Used pipette tips drop through a slot in a robot's deck, and something must catch them. The user draws it out at the front, empties it and puts it back, without tools. 150 a year.

It stands loose on a flat shelf. Taking the shelf's front left corner as zero, the room is 181 mm wide, up to the side frame, and 256 mm deep, up to an upright plate that stops it at the rear. Two cross bars pass 152 mm above the shelf, and the bin has to slide out under them.

The tips fall through a slot 24 mm wide and 110 mm long. It lies 35 to 59 mm from the left and 83 to 193 mm from the front, 182 mm above the shelf. The tips are over 50 mm long and may tumble.

They are light, but wet with reagent. Plan for a bin full of liquid after a spill, and for washing with water and 70% ethanol.

A smooth, watertight tub in small numbers is best vacuum formed. At 150 a year the single-sided tool is cheap beside an injection mould. PETG forms easily and stands wiping with ethanol.

The tub is 170 x 250 x 110 mm. It passes 42 mm under the cross bars and holds about 3.5 litres. Its mouth, 154 x 234 mm, extends at least 55 mm past the tip slot at the front, the rear and the right once the bin is pushed back to the upright plate. On the left it extends only 16 mm when the bin is pushed against the side frame. A tip that drops with its middle over the slot still topples in there, but one thrown to the left may miss. Try this with real tips before the tool is made; if any miss, a tub 178 mm wide brings the 16 mm to 24 mm.

The walls lean by 4 degrees, so the part comes off its tool. The upright corners have a radius of 28 mm at the mouth and the floor's edge one of 12 mm inside. Sheet thins most in tight corners, and round ones are also easier to wipe out.

Walls are 1.5 mm, formed from 4 mm sheet that thins as it is drawn. A flat rim, 8 mm wide, runs round the mouth. It keeps the long sides from bowing and gives the fingers a hold.

CAD program (CadQuery, mm):

```python
"""Bin. The origin is the middle of its underside, 90 mm from the shelf's left edge and 131 mm from its front; y runs to the rear."""

import cadquery as cq

BIN = (170, 250, 110)


def bin_form(wall):
    """The bin's inside grown by wall, with 4 degrees of draft."""
    profile = (
        cq.Sketch()
        .rect(BIN[0] - 16 + 2 * wall, BIN[1] - 16 + 2 * wall)
        .vertices()
        .fillet(28 + wall)
        .reset()
    )
    return (
        cq.Workplane("XY", origin=(0, 0, BIN[2]))
        .placeSketch(profile)
        .extrude(1.5 - BIN[2] - wall, taper=4)
        .faces("<Z")
        .edges()
        .fillet(12 + wall)
    )


rim = (
    cq.Workplane("XY", origin=(0, 0, BIN[2]))
    .rect(*BIN[:2])
    .extrude(-1.5)
    .edges("|Z")
    .fillet(36)
)

result = bin_form(1.5).union(rim).cut(bin_form(0))
```
